- Core of a small servo: motor below, greased gears above. 200,000 a year, −10 to 50 °C.
- Datum: body centre, z = 0 at the motor's face; mm.
- Motor, y −5.35: can 12, flats 10, length 15, boss 4 × 0.5; pinion 2.3, top z 1.9.
- First gear, y 0.55: wheel 10.3, z 1.05, dished 5.2 wide; seat z 1.5; 1.5 pin ends z 0.2.
- Second gear, y −5.9: wheel 10.6, z 2.7, dished 7.4 wide; seat z 3.1; 1.0 pin ends z 2.2.
- Third gear, y 0.55: wheel 10.6, z 4.3 to 6.4.
- Output gear, y 7.3: underside z 6.8; lug 40° wide, radius 2.5 to 4, 1.8 deep, neutral +y, stopped at ±90° (90 N).
- Its 1.5 shaft (46 N, at a stop 100 N) rises from a 9 mm potentiometer under z 0.
- Board: 10.8 wide, y 1.4 to 12.8, top z −8.5.
- Top case: seam z 2.8, recess 12.0 × 26.8 × 0.7, inner corners (±5.4, ±10.7).
- Cover: seam z −10, spigot 12.2 × 27.0 × 0.7.
- Lead: three 1.2 cores, lower seam, +y end.
- Screws: 1.4, (±4.9, ±12.3).
- Bracket opening: 28.5 × 13.7.

One moulding has to hold the motor, the lower shaft ends and both seams, so I put a 0.8 mm deck between a gear well and a motor room, each open to its own mould half. PBT-GF30 takes up little water, which keeps the centres steady.

The output's shaft runs in a closed 1.53 mm ring, 1.8 mm long, at the top of a post: 46 / (1.5 × 1.8) = 17 MPa. At a stop the lug's 90 N and about half of the 65 N tooth load, at 85° to each other, come to about 100 N on the ring: 100 / (1.5 × 1.8) = 37 MPa, still under half the strength of PBT-GF30 at 50 °C. Below the ring the bore widens, so the shaft runs free. A groove round the post ends in two faces that stop the lug; 90 N on 1.5 × 1.5 mm is 40 MPa.

The second gear sits over the motor pinion, so a hood bridges the pinion and carries the gear. The pin's tip sits in a short slot there, which takes up error between the cases. Ribs hold the motor by its flats with 0.05 mm of play a side. Four pegs reach the top case's inner corners 3.0 mm before it closes, ahead of both pins.

The model, in CadQuery:

```python
"""Middle case. Heights count from the servo's floor: the motor's face, z = 0 in the brief, is at 16.8 here."""

import math
import cadquery as cq

CASE_W, CASE_L, CASE_R = 13.2, 28, 0.8  # at the upper seam
DRAFT = 0.6
WALL, FLOOR = 1.2, 1.0
SEAM_LOW, SEAM_HIGH, SEAM_GAP = 6.8, 19.6, 0.1
EDGE_R = 0.3
SKIRT, SPIGOT_H, SPIGOT_PLAY = 0.6, 0.7, 0.04  # half-lap at both seams
LEAD_IN, STOP_GAP = 0.2, 0.2
RIB, INSIDE_R, FLOOR_R = 0.9, 0.45, 0.25
SCREW_X = 4.9
SCREW_Y = 12.3
CLEAR_D = 1.6
COLUMN_R = 1.6
OUTPUT_CENTRES, SECOND_CENTRES, MOTOR_CENTRES = 6.75, 6.45, 5.9
STAGE_1 = (0.2, 9, 50, MOTOR_CENTRES, 0.04, 0.25, 0.2, 1.05)
STAGE_2 = (0.3, 9, 34, SECOND_CENTRES, 0.04, 0.35, 0.15, 1.0)
STAGE_3 = (0.35, 8, 29, SECOND_CENTRES, 0.04, 0.25, 0.05, 0.95)
ROOT_CLEARANCE = 0.25
OUTPUT_Y = 7.3
MIDDLE_Y = OUTPUT_Y - OUTPUT_CENTRES
SECOND_Y, MOTOR_Y = MIDDLE_Y - SECOND_CENTRES, MIDDLE_Y - MOTOR_CENTRES
MIDDLE_PIN_D, MIDDLE_PIN_L, MIDDLE_PIN_TOP, MIDDLE_BOSS_D = 1.5, 12.5, 29.5, 3.2
SECOND_PIN_D = 1.0
SECOND_BOSS_D = 2.6
RUN_PLAY = 0.03
PIN_PLAY = 0.02
PIN_SLOT = 0.12
END_PLAY, PASS_GAP, TIP_GAP = 0.15, 0.4, 0.15  # each gear's float, and its room to the next wheel and to the case
GEAR1_Z = 17.85
GEAR1_SEAT = 0.45
GEAR1_HUB_H = 1.25
GEAR2_FACE = 1.2
GEAR2_SEAT = 0.4
GEAR3_FACE = 2.1
GEAR2_Z = GEAR1_Z + GEAR1_HUB_H + PASS_GAP
GEAR3_Z = GEAR2_Z + GEAR2_FACE + PASS_GAP
OUTPUT_Z = GEAR3_Z + GEAR3_FACE + PASS_GAP
TRAVEL = 90
LUG_ANGLE = 40
LUG_R = 4.0
LUG_GAP = 0.3
PLATE_Z, PLATE_T = 16.8, 0.8
HOOD_Z, HOOD_T, HOOD_TAPER, SHUT_OFF = 18.95, 0.8, 15, 3
POST_D, POST_BEARING_L, POST_RELIEF_D = 4.4, 1.8, 1.8
STOP_W, STOP_Y0, STOP_Y1 = 10.5, 4.4, 8.6
PEG_D, PEG_FOOT_W, PEG_FOOT_L, PEG_FOOT_R, PEG_PLAY = 1.2, 1.9, 2.4, 0.8, 0.08
PARTITION_DEEP = 7.6
MOTOR_D = 12
MOTOR_FLATS = 10
MOTOR_PLAY = 0.05
MOTOR_SEAT_D = 4.02
MOTOR_RIB_PITCH = 4.4
END_RIB_PITCH = 3.6
POT_SHAFT_D = 1.5
BOARD_Y0 = 1.4
BOARD_T = 0.8
BOARD_Z = 7.5
BOARD_PLAY, LEDGE_X, LEDGE_YS = 0.15, 5.0, (4.6, 9.0)
CORE_D = 1.2
LEAD_GAP = 0.95  # the notch squeezes the insulation by a fifth
SLOPE = math.tan(math.radians(DRAFT))
SCREWS = [(sx * SCREW_X, sy * SCREW_Y) for sy in (-1, 1) for sx in (-1, 1)]
PLATE_TOP = PLATE_Z + PLATE_T
MIDDLE_PIN_FLOOR = MIDDLE_PIN_TOP - MIDDLE_PIN_L - 2 * END_PLAY


def level(z, y=0):
    return cq.Workplane("XY", origin=(0, y, z))


def case_size(z, inset=0.0):
    """Width and length of the case at a height. It is widest at the lower seam."""
    grow = 2 * (SLOPE * (SEAM_HIGH - SEAM_LOW - abs(z - SEAM_LOW)) - inset)
    return CASE_W + grow, CASE_L + grow


def rounded(width, length, radius):
    return cq.Sketch().rect(width, length).vertices().fillet(radius)


def case_outline(z, inset=0.0):
    return rounded(*case_size(z, inset), max(CASE_R - inset, EDGE_R))


def hollow(seam, mouth, end):
    """A drafted room from its mouth to its rounded end, above or below, to be taken from a piece.

    It is the inside of the case between its walls and screw columns.
    """
    width, length = case_size(seam, WALL)
    depth = end - mouth
    # the middle reaches to the screws' axes; the rest lies between the columns and the walls
    middle = level(mouth).rect(2 * SCREW_X, 2 * SCREW_Y).extrude(depth)
    columns = level(mouth).pushPoints(SCREWS).circle(COLUMN_R).extrude(depth, taper=-DRAFT)
    room = middle.cut(columns)
    for size in ((width, 2 * (SCREW_Y - COLUMN_R)), (2 * (SCREW_X - COLUMN_R), length)):
        bay = level(mouth).placeSketch(rounded(*size, INSIDE_R)).extrude(depth, taper=DRAFT)
        room = room.union(bay.cut(middle))
    return room.faces(">Z" if end > mouth else "<Z").edges().fillet(FLOOR_R)


def polar(radius, angle):
    return radius * math.cos(math.radians(angle)), radius * math.sin(math.radians(angle))


def sector(plane, inner, outer, start, end, inset=0.0):
    """Outline of a part of a ring, moved inward by the inset on all sides."""
    inner, outer = inner + inset, outer - inset
    at_inner, at_outer = (math.degrees(math.asin(inset / radius)) for radius in (inner, outer))
    middle = (start + end) / 2
    return (
        plane.moveTo(*polar(outer, start + at_outer))
        .threePointArc(polar(outer, middle), polar(outer, end - at_outer))
        .lineTo(*polar(inner, end - at_inner))
        .threePointArc(polar(inner, middle), polar(inner, start + at_inner))
        .close()
        .val()
    )


def socket(diameter, depth, lead_in=LEAD_IN):
    """A hole along +z with a chamfered mouth, to be taken from a piece."""
    radius = diameter / 2
    return (
        cq.Workplane("XZ")
        .polyline([(0, 0), (radius + lead_in, 0), (radius, lead_in), (radius, depth), (0, depth)])
        .close()
        .revolve(360, (0, 0, 0), (0, 1, 0))
    )


def socket_down(diameter, depth, lead_in=LEAD_IN):
    """The same hole along -z."""
    return socket(diameter, depth, lead_in).rotate((0, 0, 0), (1, 0, 0), 180)


def gear_shift(stage, wheel):
    """Profile shift in modules. The wheel takes what the centre distance leaves."""
    module, small, large, centres, _, shift, _, _ = stage
    return centres / module - (small + large) / 2 - shift if wheel else shift


def gear_radii(stage, wheel):
    """Root and tip radius of a stage's pinion or wheel."""
    module, small, large, *_, addendum = stage
    pitch = module * ((large if wheel else small) / 2 + gear_shift(stage, wheel))
    return pitch - (1 + ROOT_CLEARANCE) * module, pitch + module * (1 if wheel else addendum)


def wheel_room(stage):
    return gear_radii(stage, True)[1] + TIP_GAP


top, mouth = SEAM_HIGH + SPIGOT_H, SEAM_LOW + SPIGOT_H
motor_end = MOTOR_Y + MOTOR_D / 2 + MOTOR_PLAY

case = level(SEAM_LOW).placeSketch(case_outline(SEAM_LOW)).extrude(SEAM_HIGH - SEAM_GAP - SEAM_LOW, taper=DRAFT)
spigot = (
    level(SEAM_HIGH - SEAM_GAP)
    .placeSketch(case_outline(SEAM_HIGH - SEAM_GAP, SKIRT + SPIGOT_PLAY))
    .extrude(SPIGOT_H + SEAM_GAP, taper=DRAFT)
    .faces(">Z")
    .edges()
    .chamfer(LEAD_IN / 2)
)
case = case.union(spigot)

# gear well above the plate, motor room below it
case = case.cut(hollow(SEAM_HIGH, top, PLATE_TOP))
case = case.cut(hollow(SEAM_LOW, SEAM_LOW, PLATE_Z))
scallop_z = GEAR2_Z - PASS_GAP
case = case.cut(level(scallop_z, SECOND_Y).circle(wheel_room(STAGE_2)).extrude(top - scallop_z, taper=-DRAFT))

# the output gear's post, in a bridge from wall to wall; the ends of the groove round it stop the gear's lug
stop_top, sweep = OUTPUT_Z - LUG_GAP, TRAVEL + LUG_ANGLE / 2
for width, height in ((CASE_W - SKIRT - WALL, top), (STOP_W, stop_top)):
    case = case.union(
        level(PLATE_TOP, (STOP_Y0 + STOP_Y1) / 2)
        .rect(width, STOP_Y1 - STOP_Y0)
        .extrude(height - PLATE_TOP, taper=DRAFT)
    )
groove = (POST_D / 2 - LUG_GAP, LUG_R + LUG_GAP, 90 - sweep, 90 + sweep)
case = case.cut(
    cq.Workplane(
        obj=cq.Solid.makeLoft(
            [
                sector(level(stop_top, OUTPUT_Y), *groove),
                sector(level(PLATE_TOP, OUTPUT_Y), *groove, SLOPE * (stop_top - PLATE_TOP)),
            ],
            True,
        )
    )
)
case = case.union(level(PLATE_TOP, OUTPUT_Y).circle(POST_D / 2).extrude(OUTPUT_Z - PLATE_TOP, taper=DRAFT))
case = case.cut(
    level(PLATE_TOP, MIDDLE_Y)
    .circle(wheel_room(STAGE_3) - SLOPE * (GEAR3_Z - PLATE_TOP))
    .extrude(OUTPUT_Z - PLATE_TOP, taper=-DRAFT)
)

# four pegs find the corners of the top case before the gear pins reach their sockets
peg_x, peg_y = (side - PEG_PLAY - PEG_D / 2 for side in (CASE_W / 2 - WALL, SCREW_Y - COLUMN_R))
shoulder = stop_top - EDGE_R
peg_feet = (
    cq.Sketch()
    .rarray(2 * (peg_x - PEG_FOOT_R) + PEG_FOOT_W, 2 * (peg_y - PEG_FOOT_R) + PEG_FOOT_L, 2, 2)
    .rect(PEG_FOOT_W, PEG_FOOT_L)
    .reset()
    .vertices()
    .fillet(PEG_FOOT_R)
)
case = case.union(level(PLATE_TOP).placeSketch(peg_feet).extrude(top - PLATE_TOP, taper=DRAFT))
for diameter, foot, height, taper in (
    (PEG_D, top, shoulder, DRAFT),
    (PEG_D - 2 * SLOPE * (shoulder - top), shoulder, stop_top, 45),
):
    case = case.union(
        level(foot).rarray(2 * peg_x, 2 * peg_y, 2, 2).circle(diameter / 2).extrude(height - foot, taper=taper)
    )

# ribs that hold the motor by its flats and ends
rib_w = CASE_W / 2 - SKIRT - MOTOR_FLATS / 2 - MOTOR_PLAY
case = case.union(
    level(PLATE_Z, MOTOR_Y)
    .rarray(MOTOR_FLATS + 2 * MOTOR_PLAY + rib_w, MOTOR_RIB_PITCH, 2, 2)
    .rect(rib_w, RIB)
    .extrude(mouth - PLATE_Z, taper=DRAFT)
)
end_rib_l = CASE_L / 2 - SKIRT + MOTOR_Y - MOTOR_D / 2 + 2 * MOTOR_PLAY
case = case.union(
    level(PLATE_Z, SKIRT - CASE_L / 2 + end_rib_l / 2)
    .rarray(END_RIB_PITCH, 1, 2, 1)
    .rect(RIB, end_rib_l)
    .extrude(mouth - PLATE_Z, taper=DRAFT)
)
case = case.union(
    level(PLATE_Z, motor_end + FLOOR / 2).rect(CASE_W - 2 * SKIRT, FLOOR).extrude(-PARTITION_DEEP, taper=DRAFT)
)

# ledges just above the board, and its end stops
ledge_w = CASE_W / 2 - SKIRT - LEDGE_X
for ys, foot in ((LEDGE_YS, BOARD_Z + BOARD_T + STOP_GAP), ([BOARD_Y0 - BOARD_PLAY - RIB / 2], mouth)):
    case = case.union(
        level(PLATE_Z)
        .pushPoints([(side * (LEDGE_X + ledge_w / 2), y) for y in ys for side in (-1, 1)])
        .rect(ledge_w, RIB)
        .extrude(foot - PLATE_Z, taper=DRAFT)
    )
case = case.cut(level(SEAM_LOW).placeSketch(case_outline(SEAM_LOW, SKIRT)).extrude(SPIGOT_H, taper=DRAFT))

# upper half of the lead's notch
case = case.cut(
    level(SEAM_LOW + LEAD_GAP / 2, CASE_L / 2)
    .rect(3 * CORE_D + STOP_GAP, 3 * WALL)
    .extrude(-LEAD_GAP / 2, taper=-SHUT_OFF)
)

# hood over the motor pinion, which carries the second gear and steadies the tip of its pin
hood_r, gear2_seat, gear1_seat = MOTOR_SEAT_D / 2, GEAR2_Z + GEAR2_SEAT, GEAR1_Z + GEAR1_SEAT
case = case.union(
    level(PLATE_TOP, MOTOR_Y).circle(hood_r + RIB).extrude(HOOD_Z + HOOD_T - PLATE_TOP, taper=HOOD_TAPER)
)
case = case.union(
    level(HOOD_Z + HOOD_T, SECOND_Y).circle(SECOND_BOSS_D / 2).extrude(gear2_seat - HOOD_Z - HOOD_T, taper=SHUT_OFF)
)
case = case.cut(level(PLATE_TOP, MIDDLE_Y).circle(wheel_room(STAGE_1)).extrude(gear2_seat - PLATE_TOP, taper=-DRAFT))
case = case.cut(socket(2 * hood_r, PLATE_T, LEAD_IN / 2).translate((0, MOTOR_Y, PLATE_Z)))
case = case.cut(level(PLATE_TOP, MOTOR_Y).circle(hood_r).extrude(HOOD_Z - PLATE_TOP, taper=HOOD_TAPER))

# the pin's slot takes up the error between the two cases; the teeth press the pin into its far end
slot_w = SECOND_PIN_D + PIN_PLAY
slot_plane = level(gear2_seat, SECOND_Y + PIN_SLOT / 2)
case = case.cut(slot_plane.slot2D(PIN_SLOT + slot_w, slot_w, 90).extrude(HOOD_Z - gear2_seat))
case = case.cut(
    level(gear2_seat, SECOND_Y + PIN_SLOT / 2)
    .slot2D(PIN_SLOT + slot_w + 2 * END_PLAY, slot_w + 2 * END_PLAY, 90)
    .workplane(offset=-END_PLAY)
    .slot2D(PIN_SLOT + slot_w, slot_w, 90)
    .loft(ruled=True)
)

# boss of the middle pin; its socket ends on the partition
case = case.union(
    level(PLATE_TOP, MIDDLE_Y).circle(MIDDLE_BOSS_D / 2).extrude(gear1_seat - PLATE_TOP, taper=SHUT_OFF)
)
case = case.cut(
    socket_down(MIDDLE_PIN_D + PIN_PLAY, gear1_seat - MIDDLE_PIN_FLOOR).translate((0, MIDDLE_Y, gear1_seat))
)

# the output's lower bearing, a closed ring right under the gear; below it the shaft is free
case = case.cut(
    socket(POT_SHAFT_D + RUN_PLAY, OUTPUT_Z - PLATE_Z, 2 * LEAD_IN).translate((0, OUTPUT_Y, PLATE_Z))
)
relief = cq.Solid.makeCone(
    POST_RELIEF_D / 2,
    (POT_SHAFT_D + RUN_PLAY) / 2,
    OUTPUT_Z - POST_BEARING_L - PLATE_Z,
    cq.Vector(0, OUTPUT_Y, PLATE_Z),
    cq.Vector(0, 0, 1),
)
case = case.cut(cq.Workplane(obj=relief))

# holes for the case screws
case = case.cut(
    level(mouth).pushPoints(SCREWS).circle(CLEAR_D / 2 + SLOPE * (top - mouth)).extrude(top - mouth, taper=DRAFT)
)

result = case
```
